- One sheet of the iron core in a small brushless motor with twelve wound teeth.
- Around it turn fourteen magnets, their faces at a radius of 10.23 mm, at up to 26,000 rpm.
- It slides on a tube 7.0 mm across with one flat, 3.2 mm from the axis, at 225 degrees from the middle of a tooth. The flat sets the angle; the joint is bonded.
- The finished core is 4 mm tall.
- Each tooth takes 13 turns of 0.4 mm enamelled wire, wound in place through the gap between the tooth tips.
- 160,000 sheets a year, for 8,000 motors.

Seven pole pairs at 26,000 rpm take the iron's field through 26,000 / 60 × 7 = 3,030 cycles a second. Eddy currents grow with sheet thickness, so the core is split into twenty sheets of 0.2 mm electrical steel. That grade is NO20; M270-35A, itself a 0.35 mm sheet, stands for it here.

The outside is 20 mm, which leaves 0.23 mm to the magnets. Each tooth is 1.6 mm wide and spreads to a tip about 3.8 mm wide that gathers the magnets' flux. The 1.4 mm gap between tips passes the 0.4 mm wire. Behind the teeth the ring is at least 1.2 mm wide; it carries half a tooth's flux each way, so it is not the bottleneck.

The bore clears the tube by 0.02 mm all round for the bond, and its flat turns every sheet to the same angle.

At this number a compound die pays: it punches bore and outline in one stroke, so the two stay concentric. Corners are rounded to 0.2 mm.

The part in build123d (millimetres):

```python
"""Stator lamination."""

import math
from build123d import *

TUBE_D = 7
TUBE_FLAT, LEAD_EXIT = 3.2, 225  # a flat clocks the stator, whose leads leave on the same side
STATOR_D = 20
TEETH = 12
LAMINATION_T = 0.2
YOKE_R, TOOTH_W, SHOE_R, SLOT_MOUTH, SLOT_R, GLUE_GAP = 4.7, 1.6, 9.2, 1.4, 0.2, 0.02


def lamination_outline():
    half = math.pi / TEETH
    along = lambda r: Vector(r, TOOTH_W / 2).rotate(Axis.Z, -math.degrees(half))  # a point on the tooth's flank, seen from the slot
    flank = [(STATOR_D, -SLOT_MOUTH / 2), (SHOE_R + 0.1, -SLOT_MOUTH / 2), tuple(along(SHOE_R))[:2], tuple(along(YOKE_R))[:2]]
    with BuildSketch(mode=Mode.PRIVATE) as sketch:
        Circle(STATOR_D / 2)
        with PolarLocations(0, TEETH, start_angle=math.degrees(half)):
            Polygon(*[(x, -y) for x, y in flank], *flank[::-1], align=None, mode=Mode.SUBTRACT)
        fillet(sketch.vertices(), SLOT_R)
    return sketch.sketch


def lamination_bore():
    with BuildSketch(mode=Mode.PRIVATE) as sketch:
        Circle(TUBE_D / 2 + GLUE_GAP)
        with Locations(Rot(0, 0, LEAD_EXIT) * Pos(TUBE_FLAT + GLUE_GAP, 0)):
            Rectangle(TUBE_D, TUBE_D, align=(Align.MIN, Align.CENTER), mode=Mode.SUBTRACT)
        fillet(sketch.vertices().sort_by_distance(Vector(TUBE_D, 0).rotate(Axis.Z, LEAD_EXIT))[:2], SLOT_R)
    return sketch.sketch


with BuildPart() as part:
    extrude(lamination_outline(), LAMINATION_T)
    extrude(lamination_bore(), LAMINATION_T, dir=(0, 0, 1), mode=Mode.SUBTRACT)

result = part.part
```
